- Purpose: ends a vacuum tube in a standard CF63 joint that doesn't rotate. We need 800 a year.
- Datum: the mating face; depths run back from it.
- Mate: an identical ISO 3669 face, 113.5 mm outside, with eight 8.4 mm holes on 92.2 mm. Its knife tip is on 77.2 mm diameter, 0.65 mm deep, with a 20 degree outer slope. The two faces meet when tight.
- Gasket: copper, 82.35 x 63.7 x 2 mm, half of it in each flange. It must be centred and held in from outside.
- Tube: 70 mm outside, 66 mm bore, its square end 8 mm deep. The weld is made from inside the bore.
- Helium must reach the gasket's rim with the joint bolted.
- Load: eight M8 bolts, 12.5 kN each. Baked at 450 °C, with ultra-high vacuum inside, down to 1e-12 mbar.

The flange must weld to the tube and keep a sharp edge that bites copper, so it is 304L, turned from hollow bar and then drilled. Face, recess wall and knife edge are cut in one chucking, because their relative depths make the seal.

With the faces together, the gasket's surface lies 1 mm deep, so the tip sinks 0.35 mm into it. The slope drives the copper out against an 82.5 mm wall. At its foot the slope ends in a flat 0.9 mm wide, about 0.3 mm clear of the gasket.

Only 0.65 mm of steel separates that wall from each bolt hole. I therefore break the recess edge by just 0.15 mm and the holes by 0.3 mm, which keeps a 0.2 mm land.

The flange is 17.5 mm thick. A 70.3 mm socket, 9.5 mm deep from the back, takes the tube with its bore flush. Two opposite vee grooves, 0.8 mm deep, admit the helium.

The model, in CadQuery:

```python
"""Fixed flange."""

from math import radians, tan
import cadquery as cq

BORE = 66
FLANGE_D = 113.5
FLANGE_T = 17.5
BOLTS = 8
BOLT_CIRCLE = 92.2
BOLT_HOLE = 8.4
RECESS_D = 82.5  # the wall that traps the copper gasket
RECESS_DEPTH = 1.2
KNIFE_D = 77.2
KNIFE_DEPTH = 0.65
KNIFE_SLOPE = 20  # outer flank; the inner flank is square to it
RIM_CHAMFER = 1
EDGE_BREAK = 0.3
RECESS_BREAK = 0.15  # leads the gasket in, and leaves a land beside each bolt hole
WALL_FOOT = 0.9  # a fixed flange's flank runs out flat at the wall, 0.3 under the seated gasket
RIM_GROOVE_W = 0.7
RIM_GROOVE_DEPTH = 0.3
LEAK_DEPTH = 0.8  # two 90 degree vees lead helium to the gasket
LEAK_END_R = RECESS_D / 2 - 0.3  # they end just inside the recess wall, clear of the knife edge
SOCKET_D = 70.3  # takes the tube
SOCKET_LEAD = 0.5
SETBACK = 8  # mating face to the tube's end; the flush bores are fused there, and the bead isn't drawn
FIRST_BOLT = 180 / BOLTS  # from a leak groove
SLOPE = tan(radians(KNIFE_SLOPE))
KNIFE_FOOT_D = KNIFE_D - 2 * (RECESS_DEPTH - KNIFE_DEPTH) * SLOPE


def flank_z(d):
    """Height of the knife edge's outer flank at a diameter; the mating face is z = 0."""
    return -KNIFE_DEPTH - (d - KNIFE_D) / 2 * SLOPE


def bolt_disc(thickness):
    """The disc with its rim, bolt holes and leak grooves."""
    disc = (
        cq.Workplane("XY")
        .circle(FLANGE_D / 2)
        .extrude(-thickness)
        .edges("%CIRCLE")
        .chamfer(RIM_CHAMFER)
        .faces(">Z")
        .workplane(origin=(0, 0, 0))
        .polarArray(BOLT_CIRCLE / 2, FIRST_BOLT, 360, BOLTS)
        .hole(BOLT_HOLE)
        .edges("%CIRCLE")
        .edges(cq.selectors.RadiusNthSelector(0))
        .chamfer(EDGE_BREAK)
    )
    rim_groove = (
        cq.Workplane("XZ")
        .moveTo(FLANGE_D / 2, -thickness / 2)
        .rect(2 * RIM_GROOVE_DEPTH, RIM_GROOVE_W)
        .revolve(360, (0, 0, 0), (0, 1, 0))
    )
    disc = disc.cut(rim_groove)
    for side in (1, -1):
        leak_groove = (
            cq.Workplane("YZ")
            .workplane(offset=side * LEAK_END_R)
            .polygon(4, 2 * LEAK_DEPTH)
            .extrude(side * (FLANGE_D / 2 - LEAK_END_R))
        )
        disc = disc.cut(leak_groove)
    return disc


def port_hollow(depth, flank_d):
    """The inside of the flange, as a solid to cut away: gasket recess, knife edge, bore and tube socket."""
    return (
        cq.Workplane("XZ")
        .polyline([
            (0, 0), (RECESS_D / 2 + RECESS_BREAK, 0), (RECESS_D / 2, -RECESS_BREAK),
            (RECESS_D / 2, flank_z(flank_d)), (flank_d / 2, flank_z(flank_d)), (KNIFE_D / 2, -KNIFE_DEPTH),
            (KNIFE_FOOT_D / 2, -RECESS_DEPTH), (BORE / 2, -RECESS_DEPTH), (BORE / 2, -SETBACK),
            (SOCKET_D / 2, -SETBACK), (SOCKET_D / 2, SOCKET_LEAD - depth),
            (SOCKET_D / 2 + SOCKET_LEAD, -depth), (0, -depth),
        ])
        .close()
        .revolve(360, (0, 0, 0), (0, 1, 0))
    )


result = bolt_disc(FLANGE_T).cut(port_hollow(FLANGE_T, RECESS_D - 2 * WALL_FOOT))
```
